Grinding oil that splashes against the front of a machine's work room, below the doors, must run into the gutter of the cast bed. Measured from the top outer edge of the bed's front rim, the steel rail under the doors has its rear face 18 mm forward and spans heights of 254 to 294 mm; the rim is 25 mm thick, the gutter behind it ends at a plinth 80 mm back, and moving covers begin 95 mm back. The side panels are 2,691 mm apart and can be taken off, sheets along them catch the oil beyond the bed's ends and join this one, the oil is mineral, and 40 are needed a year.

The rail stands 18 mm in front of the bed, so a sheet that hung straight down would drip outside it. This one hangs from the rail and then turns inward over the rim.

It is 2 mm DC01, laser-cut, given one bend of 37°, and painted. The upright part overlaps the rail's rear face by 35 mm, where it is welded.

The lower part moves 53 mm inward while it falls 70 mm, steep enough for oil to run off. Its edge ends 10 mm above the rim and 10 mm inside the rim's inner face, so the drips land in the gutter, well short of the plinth and the covers. The bend also stiffens the long lower edge.

At 2,689 mm long, the sheet leaves 1 mm to each side panel, which can then come off without rubbing. The ends are cut square, and the side sheets are fitted to its face.

The part in OpenSCAD (millimetres):

```openscad
// Front splash sheet.
// x runs along the rail from where the doors meet, y to the rear, z up from the floor;
// the top outer edge of the bed's front rim lies at y = 100, z = 680.

$fn = 96;

SHEET = 2;
LEFT = -1315;
RIGHT = 1380;
SILL = 976;
DRIP = 690;  // lower edge of the inner walls, just over the bed's rim
SPLASH_LINE = [[82, SILL - 7], [82, 760], [135, DRIP]];
X_LEFT = [LEFT + 2, LEFT + 42];
X_RIGHT = [RIGHT - 42, RIGHT - 2];

// Unit normal on the left of the run from a to b.
function across(a, b) = [a.y - b.y, b.x - a.x] / norm(b - a);

function arc(centre, r, from, to, steps) =
    [for (i = [0 : steps])
        let (a = from + (to - from) * i / steps)
        centre + r * [cos(a), sin(a)]];

// Sheet along x, bent to the left at the middle one of three [y, z] corners,
// with the metal on the line's left; the inside radius is one thickness unless given.
module folded(span, line, t = SHEET, radius = SHEET) {
    before = across(line[0], line[1]);
    after = across(line[1], line[2]);
    centre = line[1] + (before + after) * (radius + t) / (1 + before * after);
    from = atan2(-before.y, -before.x);
    bend = acos(before * after);
    steps = ceil($fn * bend / 360);

    near = concat([line[0]], arc(centre, radius + t, from, from + bend, steps), [line[2]]);
    far = concat([line[2] + t * after], arc(centre, radius, from + bend, from, steps), [line[0] + t * before]);

    translate([span[0], 0, 0])
        rotate([90, 0, 90])
            linear_extrude(height = span[1] - span[0])
                polygon(concat(near, far));
}

folded([X_LEFT[0] + 1, X_RIGHT[1] - 1], SPLASH_LINE);
```
